A shallow drawer under the welding table catches hot spatter. Design the part that carries it on each side; two per cart, 600 a year.

The drawer is 555 mm wide and hangs below two parallel ribs, square steel tubes 40 mm high and 660 mm long, whose outer faces are 557 mm apart. Two rails, steel plates as high as the ribs and level with them, are welded across the ribs' ends and run on past their outer faces; they stand 660 mm apart. Take the ribs' undersides as zero: the drawer's rim is at -1 mm and its flat bottom at -42 mm. Its long lower edges are folded, with an outer radius of 4 mm. It slides out lengthwise to the right and comes out completely, so nothing may block that end. Allow 10 kg for a full drawer, half on each side.

Expect grit, heat from falling spatter and no lubrication. The ribs are already welded to the table when this part goes on, and their steel can be welded to.

Each side needs a ledge 42 mm below a rib, open at the end. A plain angle does this: 2 mm DC01 sheet, laser cut with one fold, 640 mm long. One as long as the rib would have no play between the rails, which also stand 660 mm apart, and might not go in. At 640 mm there are 10 mm left at each end, which also clears the welds in the corners between rib and rails.

The upright lies against the rib's outer face and reaches 20 mm up it, which leaves room for a weld. That puts it 1 mm from the drawer's side, so it also guides the drawer. The foot turns inward and reaches 15 mm under the drawer, whose flat bottom bears on 11 mm of it. Half of 10 kg is 49 N, spread along the foot while the drawer is shut. Half out, all of it bears on the foot's end: 49 N at 16 mm is 784 Nmm, and if 16 mm of the fold's length carries that, the stress is 74 MPa. DC01 yields at 140 MPa or more, so 2 mm is enough. Further out the load on the end grows, so a hand must carry the drawer's free end.

No upper guide is needed. When the drawer is pulled out and wants to tip, its rim meets the rib after 1 mm. Rollers or telescopic slides would clog with grit; sheet on sheet only needs wiping. The angle is coated together with the welded frame.

CAD program (build123d, mm):

```python
"""Tray runner. z = 0 is the ledge's top, 42 below the rib's underside; y = 0 is the rib's outer face, with the drawer toward -y."""

from functools import cache
from build123d import *

SHEET = 2
RIB_L = 660
END_GAP = 10  # to the rail at each end; also clears the welds in the corners
RUNNER = (62, 16)


def strip(points, thickness):
    """Section across X of folded sheet whose middle runs through the points (y, z); the inner radius is one thickness."""
    with BuildSketch(Plane.YZ) as sketch:
        with BuildLine():
            FilletPolyline(*points, radius=1.5 * thickness)
        trace(line_width=thickness)
    return sketch.sketch


RUNNER_FOLD = [(SHEET / 2, RUNNER[0]), (SHEET / 2, -SHEET / 2), (-RUNNER[1], -SHEET / 2)]


@cache
def make_tray_runner():
    with BuildPart() as runner:
        extrude(strip(RUNNER_FOLD, SHEET), RIB_L / 2 - END_GAP, both=True)
    return runner.part


result = make_tray_runner()
```
